A servo motor's shaft delivers 21 N m peak at up to 3,000 rpm and takes 450 N of belt pull 23.9 mm in front of the mounting face, plus 220 N axially either way. From that face, forward positive: the 15.875 mm extension ends at +47.8 mm, with a 4.76 mm key 38.1 mm long whose floor is 13.1 mm from the far side; a 20 mm lip seal runs at -3 mm; a locating 20 mm bore bearing lies from -8 to -22 mm and a 17 mm one from -152 to -164 mm; the rotor parts, 24 mm in the bore, are shrunk on from -43 to -129 mm; and an encoder with a 9.52 mm bore seats on the shaft's end at -187.5 mm, held by an axial M4 screw. We need 3,000 a year.

Everything slides on from one end or the other, so the diameters rise from both ends to a 27 mm collar between front bearing and rotor. The collar stops both. In front of the bearing a groove takes a retaining ring, which carries inward thrust.

C45 is strong enough unhardened: at the keyway's inner end, 29 MPa of shear and 23 MPa of bending combine to about 56 MPa before stress raising. A 1.5 mm fillet eases the step behind the extension.

The shaft is turned, then seats and seal track are ground between centres, with relief grooves for the wheel at the shoulders. Bearing seats are 0.01 mm over size and the rotor seat is 24.04 mm for the shrink fit. The seal track is 19.9 mm, so the front bearing passes over it without scratching it. Unhardened, though, the track would be too soft: the lip rubs at 3.1 m/s and needs at least 45 HRC, about 420 HB, where plain C45 has about 200 HB, so the lip would wear a groove and leak. Before grinding, the track is therefore induction-hardened from 0 to -5 mm, to 50-55 HRC and deep enough to leave 0.3 mm after grinding. That covers the lip's place at -3 mm and ends short of the retaining ring's groove.

The rear centre is tapped M4, 11 mm deep, for the encoder's screw.

CAD program (FreeCAD, mm):

```python
"""Shaft. z = 0 is level with the mounting face; the keyway lies on +x."""

import math
import FreeCAD as App
import Part
from FreeCAD import Vector

LEAD_IN = 0.5
EDGE_BREAK = 0.3
FRONT_BEARING, FRONT_BEARING_AT = (20, 47, 14, 28.6), -8  # 6204, locating
REAR_BEARING, REAR_BEARING_AT = (17, 40, 12, 24.4), -152  # 6203, floating
JOURNAL_OVER = 0.01  # k5
FRONT_SHOULDER_AT = FRONT_BEARING_AT - FRONT_BEARING[2]
SHAFT_GROOVE_D = 19
SHAFT_GROOVE_WIDE = 1.3
SEAL_TRACK_D = 19.9  # within the seal's h11, and under the bearing's bore, which passes over it without touching
# before grinding, the track is induction-hardened from z = 0 to -5: 50-55 HRC, at least 0.3 deep once ground
STACK_AT = -48
LAMINATION_THICK, LAMINATIONS = 0.5, 152
STACK_LONG = LAMINATIONS * LAMINATION_THICK
SHAFT_D, SHAFT_END_AT, SHAFT_FILLET = 15.875, 47.8, 1.5
SHAFT_STEP_AT = 3
KEY_SQUARE, KEY_LONG, KEY_TIGHT, KEYWAY_FLOOR = 4.76, 38.1, 0.02, 13.1
COLLAR_D, SLEEVE_SEAT_D, TAIL_D, STUB_D = 27, 24, 22, 9.52
ROTOR_PRESS = 0.04
RELIEF_WIDE, RELIEF_DEEP = 1.3, 0.25
CENTRE_D, STUB_CENTRE_D, CENTRE_ANGLE = 3, 5, 60
STUB_SCREW = 4
STUB_PITCH = 0.7
STUB_TAP_DEEP = 11
STUB_DRILL_DEEP = 13.5
BALANCE_THICK = 5
COLLAR_AT = STACK_AT + BALANCE_THICK
TAIL_AT = STACK_AT - STACK_LONG - BALANCE_THICK - 1
ENCODER_SEAT_AT = -170
STUB_PROUD = 17.5


def slope(angle):
    return math.tan(math.radians(angle))


def chamfered(corners):
    """The points of a half section whose corners are (r, z), or (r, z, chamfer)."""
    points = []
    for k, (r, z, *size) in enumerate(corners):
        if not any(size):
            points.append((r, z))
            continue
        for other in (corners[k - 1], corners[(k + 1) % len(corners)]):
            share = size[0] / math.dist((r, z), other[:2])
            points.append((r + (other[0] - r) * share, z + (other[1] - z) * share))
    return points


def half_section(corners):
    """The face that is revolved about z."""
    points = [Vector(r, 0, z) for r, z in chamfered(corners)]
    return Part.Face(Part.makePolygon(points + points[:1]))


def drilled_section(d, deep, thread=0.0, thread_deep=0.0, point=140):
    """A blind hole down from z = 0 with its drill point, its thread at the major diameter and a chamfered mouth."""
    mouth = (thread or d) / 2
    steps = [(mouth, -thread_deep), (d / 2, -thread_deep)] if thread else []
    return half_section([(0, 0), (mouth + EDGE_BREAK, 0), (mouth, -EDGE_BREAK), *steps, (d / 2, -deep), (0, -deep - d / 2 / slope(point / 2))])


def blind_hole(*sizes, **more):
    return drilled_section(*sizes, **more).revolve(Vector(0, 0, 0), Vector(0, 0, 1), 360)


TRACK_END_AT = FRONT_BEARING_AT + SHAFT_GROOVE_WIDE
STUB_AT = REAR_BEARING_AT - REAR_BEARING[2] - 1
STUB_END_AT = ENCODER_SEAT_AT - STUB_PROUD
FRONT_JOURNAL_D, REAR_JOURNAL_D = FRONT_BEARING[0] + JOURNAL_OVER, REAR_BEARING[0] + JOURNAL_OVER
ROTOR_SEAT_D = SLEEVE_SEAT_D + ROTOR_PRESS
SHAFT_GROOVES = [(SHAFT_GROOVE_D, FRONT_BEARING_AT, TRACK_END_AT),
                 (FRONT_BEARING[0] - 2 * RELIEF_DEEP, FRONT_SHOULDER_AT, FRONT_SHOULDER_AT + RELIEF_WIDE),
                 (SLEEVE_SEAT_D - 2 * RELIEF_DEEP, COLLAR_AT - RELIEF_WIDE, COLLAR_AT),
                 (REAR_BEARING[0] - 2 * RELIEF_DEEP, REAR_BEARING_AT - RELIEF_WIDE, REAR_BEARING_AT),
                 (STUB_D - 2 * RELIEF_DEEP, STUB_AT - RELIEF_WIDE, STUB_AT)]


def shaft_corners(stock=0.0):
    """From the drive end to the encoder stub, with stock on the seats that are ground."""
    steps = [(SHAFT_D / 2 + stock, SHAFT_END_AT, SHAFT_STEP_AT), (SEAL_TRACK_D / 2 + stock, SHAFT_STEP_AT, TRACK_END_AT)]
    tail = [(ROTOR_SEAT_D / 2 + stock, COLLAR_AT, TAIL_AT), (TAIL_D / 2, TAIL_AT, REAR_BEARING_AT), (REAR_JOURNAL_D / 2 + stock, REAR_BEARING_AT, STUB_AT), (STUB_D / 2 + stock, STUB_AT, STUB_END_AT)]
    return [*[c for r, front, back in steps for c in ((r, front, LEAD_IN), (r, back))],
            (FRONT_JOURNAL_D / 2 + stock, FRONT_BEARING_AT), (FRONT_JOURNAL_D / 2 + stock, FRONT_SHOULDER_AT),
            (COLLAR_D / 2, FRONT_SHOULDER_AT, EDGE_BREAK), (COLLAR_D / 2, COLLAR_AT, EDGE_BREAK),
            *[c for r, front, back in tail for c in ((r, front), (r, back, LEAD_IN))]]


centre = CENTRE_D / 2 / slope(CENTRE_ANGLE / 2)
section = half_section([(0, SHAFT_END_AT - centre), (CENTRE_D / 2, SHAFT_END_AT), *shaft_corners(), (0, STUB_END_AT)])
shaft = section.revolve(Vector(0, 0, 0), Vector(0, 0, 1), 360)

# a tapped centre hole, for the encoder's screw and for the guide rod that draws the rotor into the stator
hole = blind_hole(STUB_SCREW - STUB_PITCH, STUB_DRILL_DEEP, STUB_SCREW, STUB_TAP_DEEP)
hole.Placement = App.Placement(Vector(0, 0, STUB_END_AT), App.Rotation(Vector(1, 0, 0), 180))
countersink = Part.makeCone(STUB_CENTRE_D / 2, 0, STUB_CENTRE_D / 2 / slope(CENTRE_ANGLE / 2), Vector(0, 0, STUB_END_AT))
shaft = shaft.cut(hole).cut(countersink)

step_edges = [e for e in shaft.Edges if isinstance(e.Curve, Part.Circle)
              and abs(e.Curve.Center.z - SHAFT_STEP_AT) < 0.01 and abs(e.Curve.Radius - SHAFT_D / 2) < 0.01]
shaft = shaft.makeFillet(SHAFT_FILLET, step_edges)

for d, back, front in SHAFT_GROOVES:
    groove = half_section([(d / 2, back), (COLLAR_D / 2, back), (COLLAR_D / 2, front), (d / 2, front)])
    shaft = shaft.cut(groove.revolve(Vector(0, 0, 0), Vector(0, 0, 1), 360))

floor = KEYWAY_FLOOR - SHAFT_D / 2
half_wide = (KEY_SQUARE - KEY_TIGHT) / 2
key_end, key_top = SHAFT_END_AT - KEY_LONG, SHAFT_END_AT + KEY_LONG
a, b = Vector(floor, -half_wide, key_top), Vector(floor, -half_wide, key_end)
c, d = Vector(floor, half_wide, key_end), Vector(floor, half_wide, key_top)
outline = Part.Wire([Part.LineSegment(a, b).toShape(),
                     Part.Arc(b, Vector(floor, 0, key_end - half_wide), c).toShape(),
                     Part.LineSegment(c, d).toShape(),
                     Part.LineSegment(d, a).toShape()])
keyway = Part.Face(outline).extrude(Vector(KEY_SQUARE, 0, 0))

result = shaft.cut(keyway).removeSplitter()
Part.show(result)
```
